A toy car about 207 long and 145 g in mass rolls on four of these over floors and carpets. Datum: z along the axis, outward from the wheel's inner edge at z 0; mm.

- It is fixed to a stub axle of 5 diameter that turns with it. The axle ends at z 3 and has a flat 2 from its centre line, which runs from z 0 to that end.
- One 2.2 × 6.5 tapping screw goes into the axle's end from outside. Tightening it must not clamp the bearing, whose outer face is at z −1.5.
- The nearest surface round the tread lies 17.1 from the axis.
- Parts of the car hang 13.5 below the axis and must clear the floor by at least 2.
- Width at most 12.
- It should look like a sports car's spoked wheel and survive drops from 850.
- 400,000 a year.

Floor clearance asks for a radius of at least 15.5 mm, and the surface round the tread allows less than 17.1. At 16.25 mm the car clears the floor by 2.75 mm, and the tyre has 0.85 mm to spare at the closest place. The rim is 10.5 mm wide; the hub stands out 1.3 mm behind it, which makes 11.8 mm in all and leaves 0.2 mm of the width allowed.

At 400,000 a year, rim, spokes and hub are one ABS moulding. It is hollow from behind, with a rim wall of about 1.5 mm, and all its features draw along the axis. Four 1.2 mm ribs tie hub to rim at the back.

The hub's bore is 5.15 mm with a matching flat, so the axle turns with the wheel. It ends in a floor at z 3. The screw pulls the axle's end against that floor, not the hub against the bearing, and the hub stops 0.2 mm short of the bearing's face. However tight the screw is, the wheel stays free.

The screw's head is sunk in a well. Six spokes, twelve rim slots and 28 tread notches make the sports-car look.

The model, in CadQuery:

```python
"""Wheel."""

import math
import cadquery as cq

WALL = 1.5
RIB = 1.2
SCREW_HOLE_D = 2.4
WELL_D = 4.8
WHEEL_D, WHEEL_W, HUB_END, HUB_D, DISC_Z = 32.5, 10.5, -1.3, 7.8, (6, 7.5)
TREADS, SPOKES, RIM_SLOTS = 28, 6, 12
AXLE_D = 5
AXLE_FLAT = 2
HUB_PLAY = 0.15
HUB_FLOOR = 3                           # a screw draws the axle's end onto it, which sets the end float


def slope(degrees):
    return math.tan(math.radians(degrees))


def block(x0, x1, width, root, tip, draft=0):
    """A bar along x, centred on y, extruded from root to tip and narrowing by the draft."""
    return cq.Workplane("XY", origin=((x0 + x1) / 2, 0, root)).rect(x1 - x0, width).extrude(tip - root, taper=draft)


def around(body, count):
    """Copies of a body spaced evenly about the wheel's axis."""
    return cq.Workplane("XY").polarArray(0, 0, 360, count).eachpoint(lambda loc: body.val().moved(loc))


def turned(profile):
    """A (radius, height) profile revolved about the wheel's axis."""
    return cq.Workplane("XZ").polyline(profile).close().revolve(360, (0, 0), (0, 1))


def post(d, root, tip, draft=0.5):
    """A round boss or core pin of diameter d at its root."""
    return turned([(0, root), (d / 2, root), (d / 2 - abs(tip - root) * slope(draft), tip), (0, tip)])


def pilot(mouth, floor, d, draft=0.6):
    """A cored hole with a lead-in, of diameter d at half its depth."""
    way, taper = math.copysign(1, floor - mouth), abs(floor - mouth) / 2 * slope(draft)
    r = d / 2 + taper
    return turned([(0, mouth - way), (r + 0.3, mouth - way), (r + 0.3, mouth), (r, mouth + 0.3 * way), (d / 2 - taper, floor), (0, floor)])


def screw_well(outside, seat):
    """The recess for a screw's head from the outside down to its seat, and the hole through the seat's floor."""
    way, r = math.copysign(1, seat - outside), WELL_D / 2
    return turned([(0, outside), (r + abs(seat - outside) * slope(0.6), outside), (r, seat), (SCREW_HOLE_D / 2, seat),
                   (SCREW_HOLE_D / 2, seat + way * (WALL + 0.3)), (0, seat + way * (WALL + 0.3))])


def wheel_outside():
    r, high = WHEEL_D / 2, DISC_Z[1]
    wheel = (
        cq.Workplane("XZ")
        .moveTo(0, 0)
        .lineTo(r, 0)
        .lineTo(r - 0.15, WHEEL_W - 1.6)
        .radiusArc((r - 1.6, WHEEL_W), -1.6)
        .lineTo(0, WHEEL_W)
        .close()
        .revolve(360, (0, 0), (0, 1))
    )
    tread = (
        cq.Workplane("XY", origin=(0, 0, WHEEL_W))
        .polyline([(r - 0.55, -0.25), (r + 0.5, -1), (r + 0.5, 1), (r - 0.55, 0.25)])
        .close()
        .extrude(2.8 - WHEEL_W, taper=0.6)
    )
    rim_slot = (
        cq.Workplane("XY", origin=(r - 2.6, 0, WHEEL_W + 0.1))
        .placeSketch(cq.Sketch().rect(1, 3).vertices().fillet(0.45))
        .extrude(-0.8, taper=3)
    )
    spoke = block(2, r, 1.6, high - 1, WHEEL_W + 1, 2)
    dish = turned([(4.6, high), (r - 4.2, high), (r - 3.9, WHEEL_W + 0.5), (4.3, WHEEL_W + 0.5)])
    return (
        wheel.cut(around(tread, TREADS))
        .cut(around(rim_slot, RIM_SLOTS))
        .cut(dish.cut(around(spoke, SPOKES)))
        .cut(post(6, WHEEL_W + 0.5, high + 0.5, 2))
    )


def wheel_room():
    r, low = WHEEL_D / 2 - WALL, DISC_Z[0]
    return turned([(0, -1), (r, -1), (r - 0.2, low + 1.6), (r - 1.3, low + 1.6), (r - 1.5, low), (0, low)])


def hub_well():
    return screw_well(WHEEL_W, HUB_FLOOR + WALL)


def axle_flat(play=0):
    """The axle's flat, which has its drawn size at the hub's floor."""
    root = HUB_FLOOR + 1
    grow = (root - HUB_FLOOR) * slope(0.5)
    return block(AXLE_FLAT + play - grow, 5 + grow, 6 + 2 * grow, root, HUB_END + 1.3 + play, 0.5)


def make_wheel():
    r, low = WHEEL_D / 2 - WALL, DISC_Z[0]
    rib = block(2, r + 0.3, RIB, low + 1.8, 3.5, 0.6).cut(block(0, r - 2, 4, low + 0.5, low + 3))
    return (
        wheel_outside()
        .cut(wheel_room())
        .union(post(HUB_D + 0.2, low + 0.2, HUB_END, 1))
        .union(around(rib, 4))
        .cut(pilot(HUB_END, HUB_FLOOR, AXLE_D + HUB_PLAY, 0.5).cut(axle_flat(HUB_PLAY)))
        .cut(hub_well())
    )


result = make_wheel()
```
